Four poles of a 1,000 V DC, 160 A breaker, with faults to 10 kA, share this base. Datum: middle of its back, on an earthed plate with M4 nuts at x = ±35, y = ±61.5; z forward. Poles lie at x = ±17.5 and ±52.5. Their M8 terminals are at y = ±70.5, on 3 mm straps whose backs lie at z = 21 and which end 10 mm beyond the screw. A cable pulls a lower terminal down with 285 N at z = 56. Arcs burn from y = 27 to 49, reached by 6 mm thick arms. Through all poles run a 10 mm crossbar at y = −10, z = 23 and a 7.8 mm trip bar at y = −36, z = 58. The trip bar's return spring, 4 mm wide and 10.5 mm long, stands at x = −41, y = −44 with its upper end at z = 56.5; a peg inside it stops the bar after 7°. In each pole a magnet's yoke, 25 × 11 mm, reaches back to z = 4 at y = −24. The switching mechanism's foot stands at x = −17.5, z = 8.5, with a 3 mm locating hole at y = 8. Four live M3 screws hold it from the back, at x = −25 and −10, y = 1 and 15; epoxy fills their wells, and a 50 × 54 × 1 mm insulating sheet covers them. Bridges 4 mm thick join upper terminals in pairs. Rubber barriers with 4.4 mm beads stand at y = −79, x = 0 and ±35, and at y = 79, x = 0. The cover meets it at z = 62. Tapping screws ST2.9 hold the cover at x = ±66.5, y = ±54 and at x = 0, y = ±61.5, and the straps at y = −57.5 and 28. 2,000 a year.

An arc next to the wall rules out a plastic that melts, so the base is pressed in BMC, a glass-filled thermoset. It measures 140 × 165 × 62 mm, with a chamber 30 mm wide for each pole and 5 mm walls between them.

The cable's pull must not reach the thin straps. Eight hexagonal M8 bushes are moulded in under the terminals. Tipping about the strap's end, the cable loads its screw with 285 × 35 / 10 = 1,000 N. The 3 mm collar of moulding in the bush's groove shears at about 1,000 / (45 × 3) = 7 MPa. Below each bush, 4 mm of moulding parts it from the earthed plate.

The narrow cores in the back, beside the bushes, are 14 mm deep, but the two at x = ±65.5, y = 58 only 6 mm. They stand beside the channels of the outer upper straps, whose floor lies at z = 10. At 14 mm they would leave a wall of 0.5 mm, which BMC won't fill soundly, between live copper and a hole that opens on the earthed plate. At 6 mm, 4 mm of moulding parts them.

Both shafts lie in slots open to the front, so they drop in assembled. A cross wall with a 9 mm slot lets the arm through and shields the mechanism from the arc. A moulded peg locates the mechanism's foot. Keyhole grooves hold the barriers, and two slides core the bridges' slots.

The part in FreeCAD (millimetres):

```python
"""Breaker base. It is pressed round a bush under each pad, so a cable's pull and leverage go into the base and not into the pole's strap."""

import math
import FreeCAD as App
import Part
from FreeCAD import Vector

CLEAR = {3: 3.4, 4: 4.5, 5: 5.5, 6: 6.6, 8: 9}  # clearance holes
DRAFT = 0.5
PLAY, TIGHT = 0.25, 0.04  # running fits and pressed seats in the mouldings
BREAKER_W = 140
BREAKER_H = 165
POLE_PITCH = 35
POLES = [(k - 1.5) * POLE_PITCH for k in range(4)]
POLE_WALLS = [-POLE_PITCH, 0, POLE_PITCH]
PAD_Y = 70.5
PAD_LEVEL = 24
PADS = [(x, s * PAD_Y) for s in (-1, 1) for x in POLES]
WELL = (9.5, 18)
WELL_Y = 65.5
BREAKER_SEAT = 35
BREAKER_JOINT = 62
BREAKER_SCREWS = [(sx * POLE_PITCH, sy * (WELL_Y - 4)) for sx in (-1, 1) for sy in (-1, 1)]
CORNER_SCREW = (66.5, 54)
CASE_SCREWS = [(sx * CORNER_SCREW[0], sy * (CORNER_SCREW[1] if sx else WELL_Y - 4)) for sx in (-1, 0, 1) for sy in (-1, 1)]
HANDLE_X = POLES[1]
TRIP_BUTTON_AT = (-41, -36)
BARRIERS = [*[(x, -1) for x in POLE_WALLS], (0, 1)]
BARRIER_T = 2.5
BARRIER_BEAD = 4
BARRIER_Y = 79
BARRIER_FROM = 10
CHAMBER = (30, 98)
CHAMBER_FLOOR = 7
THROAT_W = 22
SHELF_Y = 54.5
BRIDGE_SLOT = 16
LEAD_T = 3
LEAD_SCREW_Y = 57.5
LINE_FLOOR = 10
LINE_SHELF_Y = 61
LINE_SCREW_Y = 28
SHELF = PAD_LEVEL - LEAD_T
TAPPING_PILOT = 2.3
UNDER_INSERT = 4  # of moulding between a pad's bush and the back
WALL_CORES, WALL_CORE_W, WALL_CORE_DEEP = [(0, 65, 20), (POLE_PITCH, 71, 8), (65.5, 58, 4)], 4, 14  # from the back, beside the bushes: x, y and length
STRAP_CORE_DEEP = 6  # of the two beside the outer upper straps: 4 short of their channels' floor
CROSSBAR = (-10, 23)
CROSSBAR_D = 10
HOOD_W = 14.4
ARC_WALL_Y, ARC_WALL_T, ARM_SLOT = 25.8, 2.6, 9
LINK_T = 1.5
LINK_GAP = 0.2
FRAME_X = HOOD_W / 2 + LINK_GAP + 3 * (LINK_T + LINK_GAP)  # from the mechanism's middle to the inner face of each cheek of its frame
FRAME_SPAN, FRAME_TOE, FRAME_SEAT, FRAME_SCREWS, FRAME_SCREW_WELL = (-4.5, 24), 20, 8.5, [(x, y) for x in (-7.5, 7.5) for y in (1, 15)], (7, 6.3)
FRAME_PEG, FRAME_PEG_AT = 3, (0, 8)
CREEPAGE_RIB, CREEPAGE_RIB_Y = (2.8, 9), 23.3
BACK_SHEET, BACK_SHEET_Y = (50, 54, 1), 10
TRIP_BAR = (TRIP_BUTTON_AT[1], 58)
TRIP_BAR_D = 7.8
TRIP_TURN = 7
TRIP_LUG = (5, 8, 3)
ARMATURE_T = 2
WING = (4.5, 10)
MAGNET = (25, 11, 25)
MAGNET_T = 3
MAGNET_Y = TRIP_BAR[0] + ARMATURE_T + WING[0] + MAGNET[1] / 2
RESET_SPRING = (0.5, 4, 10.5)
RESET_PEG = 2.6
BAR_T = 4
INSERT_SPANNER = {6: 10, 8: 13}
INSERT_L = 14
UP = Vector(0, 0, 1)


def copies(shape, points):
    return [shape.translated(Vector(*p)) for p in points]


def span(x0, x1, y0, y1):
    """The sorted limits of a rectangle."""
    return (*sorted((x0, x1)), *sorted((y0, y1)))


def ring(bore, outside, high):
    return Part.makeCylinder(outside / 2, high).cut(Part.makeCylinder(bore / 2, high))


def rounded(wide, long, corner, z=0):
    """The outline of a rounded rectangle, or of a slot along y."""
    a, b = wide / 2 - corner, long / 2 - corner
    if a < 1e-6:
        centres, turn = [(0, b), (0, -b)], 180
    else:
        centres, turn = [(a, b), (-a, b), (-a, -b), (a, -b)], 90
    arcs = [Part.makeCircle(corner, Vector(x, y, z), UP, k * turn, (k + 1) * turn) for k, (x, y) in enumerate(centres)]
    edges = []
    for arc, following in zip(arcs, arcs[1:] + arcs[:1]):
        edges += [arc, Part.makeLine(arc.valueAt(arc.LastParameter), following.valueAt(following.FirstParameter))]
    return Part.Wire(edges)


def slab(wide, high, thick, corner):
    return Part.Face(rounded(wide, high, corner)).extrude(Vector(0, 0, thick))


def risen(limits, start, end):
    """A prism on the (x, y) rectangle that narrows from z = start to z = end."""
    x0, x1, y0, y1 = limits
    inset = abs(end - start) * math.tan(math.radians(DRAFT))
    low, high = (0, inset) if end > start else (inset, 0)
    # a wedge tapers along y, so it is stood up afterwards
    wedge = Part.makeWedge(
        x0 + low, min(start, end), -y1 + low, -y1 + high, x0 + high,
        x1 - low, max(start, end), -y0 - low, -y0 - high, x1 - high,
    )
    return wedge.rotated(Vector(0, 0, 0), Vector(1, 0, 0), 90)


def centred(wide, high, x=0, y=0):
    return span(x - wide / 2, x + wide / 2, y - high / 2, y + high / 2)


def drafted_pin(d, length):
    """A pin from its root at the origin along +z, with the mould's draft."""
    return Part.makeCone(d / 2, d / 2 - length * math.tan(math.radians(DRAFT)), length)


PAD_SEATS = [App.Placement(Vector(x, y, SHELF), App.Rotation(Vector(1, 0, 0), 180)) for x, y in PADS]


def pillar(wide, long, corner, start, end):
    """A rounded prism that narrows from z = start to z = end."""
    inset = abs(end - start) * math.tan(math.radians(DRAFT))
    if 2 * corner >= wide and long <= wide:
        return Part.makeCone(corner, corner - inset, abs(end - start), Vector(0, 0, start), Vector(0, 0, end - start))
    root = rounded(wide, long, corner, start)
    tip = rounded(wide - 2 * inset, long - 2 * inset, corner - inset, end)
    return Part.makeLoft([root, tip], True, True)


def bearing_slot(at, d):
    """Runs through the walls between the poles, from a shaft's seat up to the joint."""
    (y, z), r = at, (d + PLAY) / 2
    mouth = r + (BREAKER_JOINT - z) * math.tan(math.radians(2 * DRAFT))
    reach = POLE_PITCH + 4
    right, left = Vector(-reach, y + r, z), Vector(-reach, y - r, z)
    top_left, top_right = Vector(-reach, y - mouth, BREAKER_JOINT), Vector(-reach, y + mouth, BREAKER_JOINT)
    outline = Part.Wire([
        Part.Arc(right, Vector(-reach, y, z - r), left).toShape(),
        Part.makeLine(left, top_left),
        Part.makeLine(top_left, top_right),
        Part.makeLine(top_right, right),
    ])
    return Part.Face(outline).extrude(Vector(2 * reach, 0, 0))


def breaker_base_outside():
    base = pillar(BREAKER_W, BREAKER_H, 2, BREAKER_JOINT, 0)
    # cored from the back
    base = base.cut(copies(pillar(THROAT_W, 18, 2, 0, SHELF - INSERT_L - UNDER_INSERT), PADS))
    for x, y, long in WALL_CORES:
        for sy in (-1, 1):
            deep = STRAP_CORE_DEEP if x > POLES[-1] and sy > 0 else WALL_CORE_DEEP
            places = [(sx * x, sy * y) for sx in ((-1, 1) if x else (0,))]
            base = base.cut(copies(pillar(WALL_CORE_W, long, WALL_CORE_W / 2, 0, deep), places))
    screws = [(HANDLE_X + x, y) for x, y in FRAME_SCREWS]
    base = base.cut(copies(Part.makeCylinder(FRAME_SCREW_WELL[0] / 2, FRAME_SCREW_WELL[1]), screws))
    base = base.cut(copies(Part.makeCylinder(CLEAR[3] / 2, FRAME_SEAT), screws))
    sheet = slab(BACK_SHEET[0] + 1, BACK_SHEET[1] + 1, BACK_SHEET[2], corner=3)
    return base.cut(sheet.translated(Vector(HANDLE_X, BACK_SHEET_Y, 0)))


def bridge_slot():
    outline = centred(POLE_PITCH - THROAT_W + 4, BAR_T + 1, y=PAD_LEVEL + BAR_T / 2)
    slot = risen(outline, -BREAKER_H / 2, BRIDGE_SLOT - BREAKER_H / 2)
    return slot.rotated(Vector(0, 0, 0), Vector(1, 0, 0), 90)


def insert_blank(d):
    """A hexagon, so that it can't turn, with a groove, so that it can't pull out."""
    spanner = INSERT_SPANNER[d]
    r = spanner / 2 / math.cos(math.radians(30))
    corners = [Vector(r * math.cos(math.radians(60 * k)), r * math.sin(math.radians(60 * k)), 0) for k in range(6)]
    blank = Part.Face(Part.makePolygon(corners + corners[:1])).extrude(Vector(0, 0, INSERT_L))
    return blank.cut(ring(spanner - 1.5, 2 * spanner, 3).translated(Vector(0, 0, INSERT_L / 2)))


top, side = BREAKER_JOINT, CHAMBER[0] / 2 + 1
flare = 2 * (top - BARRIER_FROM) * math.tan(math.radians(DRAFT))
seat = (TRIP_BUTTON_AT[0], TRIP_BAR[0] - TRIP_LUG[1], TRIP_BAR[1] - TRIP_LUG[2] / 2 - RESET_SPRING[2])
poles = [(x, 0) for x in POLES]

base = breaker_base_outside()
base = base.cut(copies(pillar(*CHAMBER, 1.5, top, CHAMBER_FLOOR), poles))
base = base.fuse(copies(risen(span(-side, side, CREEPAGE_RIB_Y, CHAMBER[1] / 2), CHAMBER_FLOOR, LINE_FLOOR), poles)).removeSplitter()
for reach, floor in (((-SHELF_Y, 0), CHAMBER_FLOOR), ((0, LINE_SHELF_Y), LINE_FLOOR), ((-BREAKER_H, BREAKER_H), SHELF)):
    base = base.cut(copies(risen(span(-THROAT_W / 2, THROAT_W / 2, *reach), top, floor), poles))
rib = risen(centred(CHAMBER[0], CREEPAGE_RIB[0], y=CREEPAGE_RIB_Y), CHAMBER_FLOOR, CHAMBER_FLOOR + CREEPAGE_RIB[1])
base = base.fuse(copies(rib, poles)).removeSplitter()  # lengthens the creepage across an open pole
for s in (-1, 1):  # walls off the arc from the mechanism
    wall = risen(span(s * ARM_SLOT / 2, s * side, ARC_WALL_Y - ARC_WALL_T / 2, ARC_WALL_Y + ARC_WALL_T / 2), CHAMBER_FLOOR, top)
    base = base.fuse(copies(wall, poles)).removeSplitter()
magnet = risen(centred(MAGNET[0] + 2 * PLAY, MAGNET[1] + 2 * PLAY, y=MAGNET_Y), CHAMBER_FLOOR, CHAMBER_FLOOR - MAGNET_T - PLAY)
base = base.cut(copies(magnet, poles))
for y, z in ((-LEAD_SCREW_Y, SHELF), (LINE_SCREW_Y, LINE_FLOOR)):
    base = base.cut(copies(Part.makeCylinder(TAPPING_PILOT / 2, 7.5), [(x, y, z - 7.5) for x in POLES]))

base = base.fuse(risen(span(HANDLE_X - FRAME_X, HANDLE_X + FRAME_X, FRAME_SPAN[0], FRAME_TOE), CHAMBER_FLOOR, FRAME_SEAT)).removeSplitter()  # the frame's seat
base = base.cut(copies(Part.makeCylinder(CLEAR[3] / 2, FRAME_SEAT), [(HANDLE_X + x, y) for x, y in FRAME_SCREWS]))
# locates the mechanism's foot
peg = drafted_pin(FRAME_PEG - TIGHT, LINK_T + 0.5)
base = base.fuse(peg.translated(Vector(HANDLE_X + FRAME_PEG_AT[0], FRAME_PEG_AT[1], FRAME_SEAT))).removeSplitter()

bush = insert_blank(8)
base = base.cut([bush.transformed(place.toMatrix()) for place in PAD_SEATS])
wells = [(sx * POLE_PITCH, sy * WELL_Y) for sx in (-1, 1) for sy in (-1, 1)]
base = base.cut(copies(pillar(*WELL, WELL[0] / 2, top, BREAKER_SEAT), wells))
base = base.cut(copies(pillar(5.2, 5.2, 2.6, BREAKER_SEAT, 0), BREAKER_SCREWS))
base = base.cut(copies(Part.makeCylinder(TAPPING_PILOT / 2, 10), [(x, y, top - 10) for x, y in CASE_SCREWS]))
base = base.cut(copies(bridge_slot(), [(-POLE_PITCH, 0), (POLE_PITCH, 0)]))

for x, way in BARRIERS:  # keyhole grooves
    bead = pillar(BARRIER_BEAD + flare, 0, (BARRIER_BEAD + flare) / 2, top, BARRIER_FROM)
    base = base.cut(bead.translated(Vector(x, way * BARRIER_Y, 0)))
    base = base.cut(risen(centred(BARRIER_T + flare, 6, x, way * (BARRIER_Y + 3)), top, BARRIER_FROM))
for shaft in ((CROSSBAR, CROSSBAR_D), (TRIP_BAR, TRIP_BAR_D)):
    base = base.cut(bearing_slot(*shaft))

base = base.fuse(risen(span(seat[0] - 2.8, seat[0] + 5, seat[1] - 2.8, seat[1] + 3.5), CHAMBER_FLOOR, seat[2])).removeSplitter()  # carries the reset spring
# its peg is the trip bar's stop
peg_length = RESET_SPRING[2] - (TRIP_LUG[1] + RESET_PEG / 2) * math.tan(math.radians(TRIP_TURN))
base = base.fuse(Part.makeCone(RESET_PEG / 2 + 0.1, RESET_PEG / 2, peg_length, Vector(*seat)))

result = base.removeSplitter()
Part.show(result)
```
